On a carrier's sprung wheel station, two wheels share one axle, with a crank between them. This part holds each wheel at its distance from the crank.

Measured outward from the middle of the axle:
- the crank's outer face is at 25.5 mm;
- the wheel bearing's inner ring begins at 32 mm.

The axle is 11.96 mm in diameter. The inner ring is 18.4 mm across its shoulder; the shield and outer ring beyond it turn with the wheel and mustn't be touched. The shield is sunk 0.3 mm below the inner ring's face. Nuts at the axle's ends clamp the whole stack with about 14.6 kN. The place is wet and muddy. With 20 in each machine, 4,000 are needed a year.

The gap between crank and bearing is 32 - 25.5 = 6.5 mm, and that is the ring's length. Its outside is 18 mm, just under the 18.4 mm shoulder. The play in the bore lets it sit 0.52 mm off centre; its chamfered end, 17.4 mm across, then reaches 8.7 + 0.52 = 9.22 mm from the axis, 0.02 mm past the shoulder. The shield there lies 0.3 mm deeper, so the spacer still presses on the inner ring alone and the wheel turns freely.

A 13 mm bore slides over the axle with about 1 mm to spare and leaves a 2.5 mm wall. With 0.3 mm chamfers outside, the end area is 105 mm², so the clamp force gives 14,600 / 105 = 139 MPa. S235 is strong enough.

Precision tube of this size already has both diameters, so the lathe only parts it and faces the ends. This suits 4,000 a year better than drilling bar. Zinc plating keeps rust off and adds little to the length of the stack.

The part in FreeCAD (millimetres):

```python
"""Wheel spacer. z = 0 is its end at the crank, 25.5 mm from the middle of the axle; Z points outward."""

import FreeCAD as App
import Part
from FreeCAD import Vector

CRANK_T, CRANK_GAP = 4, 43
SLEEVE_EDGE = 0.3
HUB_L = 36
WHEEL_U = 50
SPACER_D = 18
SPACER_BORE = 13
BOSS_L = 2 * WHEEL_U - HUB_L
WHEEL_SPACER_L = (BOSS_L - CRANK_GAP) / 2 - CRANK_T
d = SPACER_D
bore = SPACER_BORE
length = WHEEL_SPACER_L
edge = SLEEVE_EDGE

sleeve = Part.makeCylinder(d / 2, length).cut(Part.makeCylinder(bore / 2, length))
rims = [e for e in sleeve.Edges if isinstance(e.Curve, Part.Circle) and e.Curve.Radius > bore / 2 + 0.1]
sleeve = sleeve.makeChamfer(edge, rims)

result = sleeve
Part.show(result)
```
